In a pallet wrapper's film carriage, a worm gearbox with its motor sits on top of an upright roller shaft, and this part ties it to the frame. With the shaft's axis as datum (x, y in mm), three pillars with M8 screws stand at (-51.3, 53.4), (50.7, 53.4) and (54.7, -24.6). The gearbox has four M6 threads on a 65 mm circle, at 45° to the axes, and a turning output sleeve of 25 mm. Its peak reaction is 6.5 N m, and the 2.6 kg motor has its centre at about y = -125. A junction box with a base of 124 x 48 mm takes M4 screws at (-55.3, 87.4) and (56.7, 87.4). The hood leaves x from -79 to 103, and y up to 115. One goes in each of 150 machines a year.

All the neighbours meet in one plane, so a flat plate is enough: 5 mm S235, cut by laser, 127 x 152 mm with rounded corners. It reaches y = 113, just inside the hood, so that the junction box's whole base rests on it.

Loads are small. The reaction of 6.5 N m, shared by three pillars about 70 mm from the axis, is some 30 N at each. The motor's overhang adds 2.6 x 9.81 x 0.125 = 3.2 N m, which bends the plate, where its bore weakens it most, to about 8 MPa.

The holes follow the neighbours: 9 mm for the pillars' screws, and 6.6 mm for the gearbox's, which go in from below. A 36 mm bore leaves the turning sleeve free. The junction box's two M4 threads are tapped straight into the plate, since 5 mm is more than one diameter, and nuts underneath would be hard to reach.

CAD program (CadQuery, mm):

```python
"""Motor plate. The origin is the film carriage's, not the shaft's axis, which stands at FAST_AT (-108.7, 24.6).
The underside, on the pillars, is at z = 0; the gearbox sits on top."""

from math import cos, radians, sin
import cadquery as cq


def polar(r, angle):
    return r * cos(radians(angle)), r * sin(radians(angle))


CLEAR = {3: 3.4, 4: 4.5, 5: 5.5, 6: 6.6, 8: 9, 10: 11, 12: 13.5}
MODULE = 2
SMALL_TEETH = 28
BIG_TEETH = 72
SLOW_AT, GEAR_ANGLE = (-100, -75), 95
FAST_AT = tuple(a + b for a, b in zip(SLOW_AT, polar(MODULE * (SMALL_TEETH + BIG_TEETH) / 2, GEAR_ANGLE)))
PILLARS = [(-160, 78), (-58, 78), (-54, 0)]
MOTOR_PLATE_T = 5
FILM_SCREWS = [polar(32.5, a) for a in range(45, 360, 90)]
CARRIAGE_BOX_AT, CARRIAGE_BOX_HOLES = (-108, 112), [(-56, 0), (56, 0)]


def shifted(origin, points):
    return [(origin[0] + x, origin[1] + y) for x, y in points]


(rear, _), _, (front, right) = PILLARS
left = CARRIAGE_BOX_AT[1] + 26
plate = (
    cq.Workplane("XY")
    .moveTo(rear - 11, right - 14)
    .lineTo(front + 10, right - 14)
    .lineTo(front + 10, left)
    .lineTo(rear - 11, left)
    .close()
    .extrude(MOTOR_PLATE_T)
    .edges("|Z and <X and <Y").fillet(12)
    .edges("|Z and >X and <Y").fillet(10)
    .edges("|Z and >Y").fillet(4)
    .faces(">Z").workplane(origin=(0, 0, 0))
    .pushPoints(PILLARS).hole(CLEAR[8])
    .pushPoints([FAST_AT]).hole(36)
    .pushPoints(shifted(FAST_AT, FILM_SCREWS)).hole(CLEAR[6])
    .pushPoints(shifted(CARRIAGE_BOX_AT, CARRIAGE_BOX_HOLES)).hole(4)
)

result = plate
```
